Two proximity sensors must be held pointing at a crankshaft inside a lift unit. Take distances from the shaft's axis.

- The sensors have an M12 × 1 thread, 45 mm long, and two lock nuts each, 17 mm across flats. They lie level with the shaft, 28 mm apart along it, with their faces 41 mm from its axis.
- A flat plate lies 79 mm below the axis. It has two M6 threads, 64 mm apart along the shaft and 85 mm out from the axis.
- Bearing blocks reach 40 mm out from the axis, and a frame member begins at 120 mm. Another plate lies 54 mm above the axis.
- The gap to the target is 1 mm and the sensors' range is 2 mm, so each sensor must be adjustable on its own and then stay put.
- The load is only the sensors' weight and the tug of their leads.

A simple angle links the flat plate to the sensors: laser-cut from 3 mm S235, bent once, zinc plated. The load is tiny, but the gap is 1 mm, so the sheet is chosen for stiffness and is 80 mm wide.

The upright leg stands 64 mm from the shaft's axis, about midway along the sensors' threads, so there is room for a nut on each side. Two 12.6 mm holes, 28 mm apart and 79 mm above the foot's underside, hold the sensors level with the shaft. The gap needs no slots: each sensor is set by turning its own two nuts. The leg is 94 mm high, which leaves 15 mm above the holes' middles for the nuts.

The foot points away from the shaft, so its screws can be reached from outside. It is 32 mm long and ends 96 mm from the axis, clear of the frame member. Two 6.6 mm holes, 21 mm from the corner, take the M6 screws. The free corners are rounded to 3 mm.

The model, in build123d:

```python
"""Sensor bracket. The origin is the bend's outer corner: the foot runs along x, away from the shaft, and the upright leg along y.
The shaft's axis lies at x = -64, y = 79, along z. BENT also lists two other brackets of the unit; the sockets and their panel belong to one of those."""

from build123d import *

X, Y, Z = Vector(1, 0, 0), Vector(0, 1, 0), Vector(0, 0, 1)
CLEAR = {3: 3.4, 4: 4.5, 5: 5.5, 6: 6.6, 8: 9, 10: 11}  # ISO 273 medium
DECK_Z = 355
CRANK_Z = 446
LOWER_T = 12
BLOCK_LOW = DECK_Z + LOWER_T - CRANK_Z
HANGER, HANGER_W, HANGER_T, HANGER_HOLES, HANGER_PITCH = (27, 45), 40, 3, (19, 30), 22
SENSOR_PITCH = 28
SENSOR_D = 12
SENSOR_BRACKET = (32, 94)
SENSOR_BRACKET_W = 80
SENSOR_BRACKET_T = 3
SENSOR_FOOT_HOLE = 21
SENSOR_FOOT_PITCH = 64
PANEL = (46, 100)
PANEL_W = 124
PANEL_T = 2
PANEL_BOLT = 33
PANEL_ROW = 26
EARTH_STUD = (-5, 47)
BEAM_ROW = PANEL[1] - 15
PORTS = [(12, 16), (12, 46), (8, -48), (8, -24)]  # IEC 61076-2 thread and place of the power, brake and two signal sockets
SOCKET = {12: (16, 1.5, 19, 10, 8.4), 8: (10, 0.75, 13, 8, 5.4)}  # thread in the panel and its pitch, hexagon, height over the panel, insert


def seat(at, axis=Z, across=None):
    """A place whose z points along axis and whose x points along across."""
    return Location(Plane(Vector(at), x_dir=across or (Y if abs(axis.X) > 0.5 else X), z_dir=axis))


def angle(legs, t, width):
    """Sheet bent at an inner radius of t: legs along x and y from the outer corner, centred on z."""
    with BuildPart(mode=Mode.PRIVATE) as sheet:
        with BuildSketch() as section:
            Polygon((0, 0), (legs[0], 0), (legs[0], t), (t, t), (t, legs[1]), (0, legs[1]), align=None)
            fillet(section.vertices().sort_by_distance((t, t, 0))[0], t)
            fillet(section.vertices().sort_by_distance((0, 0, 0))[0], 2 * t)
        extrude(amount=width / 2, both=True)
    return sheet.part


def bent_bracket(legs, t, width, holes_x, holes_y):
    """An angle with holes (distance from the corner, across, diameter) in its x leg and its y leg."""
    with BuildPart() as bracket:
        add(angle(legs, t, width))
        fillet(bracket.edges().filter_by(Axis.Y).group_by(Axis.X)[-1] + bracket.edges().filter_by(Axis.X).group_by(Axis.Y)[-1], 3)
        for along, normal, holes in ((X, Y, holes_x), (Y, X, holes_y)):
            for far, across, d in holes:
                with Locations(seat(along * far + Z * across, normal)):
                    Cylinder(d / 2, 3 * t, mode=Mode.SUBTRACT)
    return bracket.part


def pair(far, pitch, d):
    return [(far, -pitch / 2, d), (far, pitch / 2, d)]


BENT = {
    "shutter_bracket": (HANGER, HANGER_T, HANGER_W, pair(HANGER_HOLES[0], HANGER_PITCH, CLEAR[6]), pair(HANGER_HOLES[1], HANGER_PITCH, CLEAR[5])),
    "sensor_bracket": (SENSOR_BRACKET, SENSOR_BRACKET_T, SENSOR_BRACKET_W, pair(SENSOR_FOOT_HOLE, SENSOR_FOOT_PITCH, CLEAR[6]),
                       pair(-BLOCK_LOW, SENSOR_PITCH, SENSOR_D + 0.6)),
    "socket_plate": (PANEL, PANEL_T, PANEL_W, [(PANEL_ROW, -x, SOCKET[d][0] + 0.2) for d, x in PORTS],
                     [*pair(BEAM_ROW, 2 * PANEL_BOLT, CLEAR[8]), (BEAM_ROW, 0, CLEAR[6]), (EARTH_STUD[1], -EARTH_STUD[0], 4)]),
}

result = bent_bracket(*BENT['sensor_bracket'])
```
